Underside of a robot's overhanging deck: it hides the deck's steelwork, and two laser scanners look out just below it. 500 a year.

Heights from the ground, positions from the robot's middle, front toward −y.

- Deck frame: underside at 302, steel bars beneath it down to 282, their screw heads to 279.8. Fixing points may be placed on the frame.
- Scanners at (217, −307) and (−217, 307): round caps, 78 across, tops at 286. A step on the deck lowers it there by 6.5.
- The scanners' view needs everything else at 276 or higher, screw heads excepted.
- Deck rim: lower edge at 295, set 4 inside the body's outline of 632 × 890. Along the sides, up to y = ±215, it hangs down to 276 and is 3 thick.
- A neck, about 279 × 477, comes up to 275.6, centred at y = −35. Inside it, parts reach out to 132 from the centreline and 220 from the neck's middle.
- A camera behind the front edge: three lenses, 7 across, at 286 and x = −22, 0 and 22. Its body reaches down to 279.5, and its lead, 3 thick, goes down into the neck at (112, −264).

No load of its own; splashes and wiping.

It is a broad, shallow pan that carries nothing, so I thermoform it in PC-ABS, nominally 3 mm, and rout it. The hollow tool shapes the visible side.

The floor lies at 276, and inside it the pan clears the steel bars by 3 mm, their screw heads by 0.8 and the camera by 0.5. Over each scanner that floor would be 10 mm too low. There it is dished up by 22, from 112 across to 88, which leaves 12 mm above the cap against a drop of 6.5.

The sides slope out from 14 mm inside the outline to meet the rim at 295, with a 0.4 mm gap. Along the flanks the rim hangs lower and would cut into that slope, so the edge is notched down to 287 there.

The middle opening is 270 × 468, smaller than the neck, so the floor roofs the neck's upper edge and splashes run off outside it. Parts inside still pass with 3 mm at the sides, and the camera's lead with 1.5 mm at a corner.

At the front a recess takes the camera's window, with a sight opening 64 mm wide and 8 high. It ends at 290, so that the window is glued all round. Eight 4.5 mm holes take screws from below, spread so that the thin pan doesn't sag into the view.

Open at the top, the recess would leave a gap behind the rim, 9 mm wide and about 130 long, that lets splashes up to the camera. So the sheet runs on over it as a roof, its underside at 297, to 8 mm inside the outline, which is 1 mm short of the rim's back.

A 3 mm sheet can't fill a sharp edge, so the recess's foot has a radius of 3 mm. Its flanks run out so flat that their outer edges, at 145° or more, need none: 3 mm would take off 0.15 at most.

The part in CadQuery (millimetres):

```python
"""Deck tray."""

import math
import cadquery as cq

HALF_W, HALF_L, STRAIGHT = 316, 445, 234
BODY = (HALF_W, HALF_L, STRAIGHT, 450, 100, 1500)
AXLE_Y = -35  # the neck's middle lies on this line
DECK_Z = 276
DECK_SEAM_Z = 295
WALL, GAP = 3, 0.4
NECK_W, NECK_L, NECK_R = 282, 480, 40
PLINTH_X = 228
PLINTH_Y = 318
SCANNER_BACK = 16
DECK_IN, DECK_UNDERCUT, APRON_Y = 4, 14, 215
TRAY_NOTCH = 8
SIGHT = 32
TRAY_TRIM = 8  # only so wide a band of the tray is cut level: its dishes and the recess's roof stand higher than its edge
RELIEF_D0, RELIEF_D1, RELIEF_H = 112, 88, 22  # the tray is dished up over each scanner
RECESS_Y, RECESS_TOP, RECESS_FOOT, RECESS_LEAN = -428, 47, 58, 3
RECESS_ROOF, RECESS_R = 297, 3  # the roof's underside keeps splashes off the camera; radius of the recess's foot and of the roof's inner edge
WINDOW_Z = 286
TRAY_SCREWS = [(s * x, e * y) for s in (1, -1) for e in (1, -1) for x, y in ((250, 130), (165, 385))]
CLEAR = {3: 3.4, 4: 4.5, 5: 5.5, 6: 6.6, 8: 9}  # clearance holes, ISO 273
SIDES = (1, -1)


def outline(inset=0.0, z=0.0):
    """The body's outline, set in by inset: straight sides, then three tangent arcs to the middle of each end."""
    half_w, half_l, straight, r_side, r_corner, r_end = BODY
    side, end = cq.Vector(half_w - r_side, straight), cq.Vector(0, half_l - r_end)
    a, b, way = r_side - r_corner, r_end - r_corner, side - end
    along = (b * b - a * a + way.Length ** 2) / (2 * way.Length)
    way = way.normalized()
    corner = end + way * along + cq.Vector(way.y, -way.x) * math.sqrt(b * b - along * along)
    u0, u1, u2 = cq.Vector(1, 0), (corner - side).normalized(), (corner - end).normalized()
    quarter = [side + u0 * (r_side - inset), side + (u0 + u1).normalized() * (r_side - inset), corner + u1 * (r_corner - inset),
               corner + (u1 + u2).normalized() * (r_corner - inset), corner + u2 * (r_corner - inset)]
    half = [(p.x, p.y) for p in quarter] + [(0, half_l - inset)] + [(-p.x, p.y) for p in quarter[::-1]]
    edges = []
    for s in SIDES:
        p = [cq.Vector(s * x, s * y, z) for x, y in half]
        edges += [cq.Edge.makeThreePointArc(*p[k:k + 3]) for k in range(0, 10, 2)]
        edges.append(cq.Edge.makeLine(p[-1], cq.Vector(p[-1].x, -p[-1].y, z)))
    return cq.Wire.assembleEdges(edges)


SCANNER_CORNERS = [(1, -1), (-1, 1)]


def scanner_place(sx, sy):
    """On a scanner's axis; its +y points toward the neck."""
    plinth = cq.Location((sx * PLINTH_X, sy * PLINTH_Y, 0), (0, 0, 1), math.degrees(math.atan2(sx, -sy)))
    return plinth * cq.Location((0, SCANNER_BACK, 0))


def recess_plan(x, y, z, wall):
    """The recess's outline at height z, with its inner edge at y."""
    half = [(x, y), (x + 48 + 2 * wall, y - 24 - wall), (x + 48 + 2 * wall, y - 60)]
    points = [(-u, v, 0) for u, v in half] + [(u, v, 0) for u, v in half[::-1]]
    wire = cq.Wire.makePolygon([cq.Vector(*p) for p in points], close=True)
    wire = wire.fillet2D(12 + wall, [v for v in wire.Vertices() if v.Y > y - 59])
    return wire.moved(cq.Location((0, 0, z)))


def tray_body(wall=0.0):
    """The deck's underside: a chamfered pan with the camera's recess in its front edge, and room over the scanners."""
    top = DECK_SEAM_Z + 10
    floor = DECK_Z + wall
    lean = (DECK_UNDERCUT - DECK_IN) / (DECK_SEAM_Z - DECK_Z)
    pan = cq.Solid.makeLoft([outline(DECK_UNDERCUT + 0.6 * wall, floor), outline(DECK_IN - 10 * lean + 1.13 * wall, top)], True)
    pan = cq.Workplane(obj=pan).faces("<Z").edges().fillet(6 - wall)

    # the flanks are so flat that the sheet fills their outer edges without a radius
    roof = RECESS_ROOF + wall
    roof_y = RECESS_Y + wall - (roof - DECK_Z + 1) * math.tan(math.radians(RECESS_LEAN))
    recess = cq.Solid.makeLoft([
        recess_plan(RECESS_FOOT + 0.32 * wall, RECESS_Y + wall, DECK_Z - 1, wall),
        recess_plan(RECESS_TOP - 0.18 * wall, roof_y, roof, wall),
    ], True)
    recess = cq.Workplane(obj=recess).faces(">Z").edges("not <Y").fillet(RECESS_R + wall)

    # all but the recess, from just under the floor
    front = (
        cq.Workplane(origin=(-400, -HALF_L - 30, floor - 0.05))
        .box(800, HALF_L + 530, 400 - (floor - 0.05), centered=False)
        .cut(recess)
    )
    if not wall:  # the foot is rounded outside only, which keeps the sheet's thickness
        front = front.faces("<Z").edges().filter(lambda e: -HALF_L - 29 < e.Center().y < -STRAIGHT).fillet(RECESS_R)
    pan = pan.intersect(front)

    dish = cq.Solid.makeCone(RELIEF_D0 / 2 + 0.5 * wall, RELIEF_D1 / 2 + 0.5 * wall, RELIEF_H, cq.Vector(0, 0, floor))
    dish = cq.Workplane(obj=dish).faces(">Z").edges().fillet(6 + wall)
    for corner in SCANNER_CORNERS:
        pan = pan.cut(cq.Workplane(obj=dish.val().moved(scanner_place(*corner))))
    rims = [e for wire in pan.faces("<Z").val().innerWires() for e in wire.Edges()]
    return pan.newObject(rims).fillet(9 - wall)


tray = tray_body().cut(tray_body(WALL))

trim_z = DECK_SEAM_Z - GAP
trim = cq.Solid.extrudeLinear(outline(-WALL, trim_z), [outline(TRAY_TRIM, trim_z)], cq.Vector(0, 0, RELIEF_H))
tray = tray.cut(cq.Workplane(obj=trim))

# behind the rim's aprons
notch_z = DECK_SEAM_Z - TRAY_NOTCH
tray = tray.cut(
    cq.Workplane(origin=(0, 0, notch_z)).box(800, 2 * (APRON_Y + 1), 400 - notch_z, centered=(True, True, False))
)

neck_opening = (
    cq.Workplane(origin=(0, AXLE_Y, DECK_Z))
    .rect(NECK_W - 12, NECK_L - 12)
    .extrude(WALL)
    .edges("|Z")
    .fillet(NECK_R - 6)
)
tray = tray.cut(neck_opening)

# closed all round, for the window's glue
tray = tray.cut(cq.Workplane(origin=(0, RECESS_Y + 1, WINDOW_Z)).box(2 * SIGHT, 8, 8))

tray = tray.cut(
    cq.Workplane(origin=(0, 0, DECK_Z)).pushPoints(TRAY_SCREWS).circle(CLEAR[4] / 2).extrude(WALL)
)

result = tray
```
